A microplate sits in a moulded nest with 0.7 mm of play across. Please design the spring that pushes it against the far wall, so that its wells line up with the needles.

Datum: the fixing screw, 2.9 mm, on the nest's rim; z up.

- The plate may lie either of two ways. Its flange edge is then 11.6 mm from the screw, toward −x or toward +y. The flange spans z −8 to −5.6.
- The rim has a pocket on each of these two sides, 10 mm wide, centred on the screw, from 7.9 to 13.9 mm out.
- Nothing may stand more than 9 mm above the rim.

Push with about 3 N; the user must still load the plate with less than 5 N. It gets wet with buffer and ethanol. We build 1,500 nests a year, with one spring each.

Buffer and a lasting spring force point to stainless spring strip, 301, 0.4 mm thick. It is cut flat, and both fingers are formed on a multi-slide.

There is one 6 mm wide finger for each way the plate can lie. Each rises from the screw pad, loops over 4.7 mm above the rim and runs down to the flange. The loop adds length, which makes the finger soft where a straight one would have little room to bend. The slanted leg leads the plate in from above.

Free, the finger stands 0.7 mm inside the seated flange. At an estimated 4.6 N/mm that gives 3.2 N. The highest stress is at the top of the loop: 3.2 N x 11.3 mm / 0.16 mm³ = 230 MPa, low for spring-hard strip. Bends have an inner radius of 1.6 mm, four thicknesses, so the hard strip does not crack.

CAD program (build123d, mm):

```python
"""Clip. Two looped fingers, one for each way round that the plate can lie; about its screw, on the nest's rim."""

from build123d import *

PLATE_W = 85.48
NEST_W = 86.2
CARRIER_Z = (-9, 8, 12)  # the nest's moulding, from the nest's floor: underside, rim, raised left end
CLIP_AT, CLIP_T, CLIP_W, CLIP_R, CLIP_H = (54, -54), 0.4, 8, 1.6, 4.5
CLIP_PRESS = 0.7  # a free finger stands so far inside a seated plate's flange, and presses it with 3.2 N
LOW = (Align.CENTER, Align.CENTER, Align.MIN)
LEFT = (-1, 0, 0)
AFT = (0, 1, 0)


def strip(points, t, r):
    """The section of sheet t thick, bent to inner radius r along a middle line."""
    with BuildLine(mode=Mode.PRIVATE) as middle:
        FilletPolyline(*points, radius=r + t / 2)
    left, right = (Face(middle.wire().offset_2d(t / 2, side=side)) for side in (Side.LEFT, Side.RIGHT))
    return left + right


t, reach, tip = CLIP_T, -CLIP_AT[1] - PLATE_W / 2 + (NEST_W - PLATE_W) / 2, 1.2 - CARRIER_Z[1]
finger = strip([(CLIP_W / 2 - 1, t / 2), (5.2, t / 2), (5.2, CLIP_H), (9.5, CLIP_H), (reach + CLIP_PRESS - t / 2, tip)], t, CLIP_R)
with BuildPart() as clip:
    with Locations((0.5, -0.5, 0)):
        Box(CLIP_W - 1, CLIP_W - 1, t, align=LOW)
    for plane in (Plane.YZ, Plane((0, 0, 0), x_dir=LEFT, z_dir=AFT)):
        extrude(plane * finger, amount=CLIP_W / 2 - 1, both=True)
    Hole(1.6)

result = clip.part
```
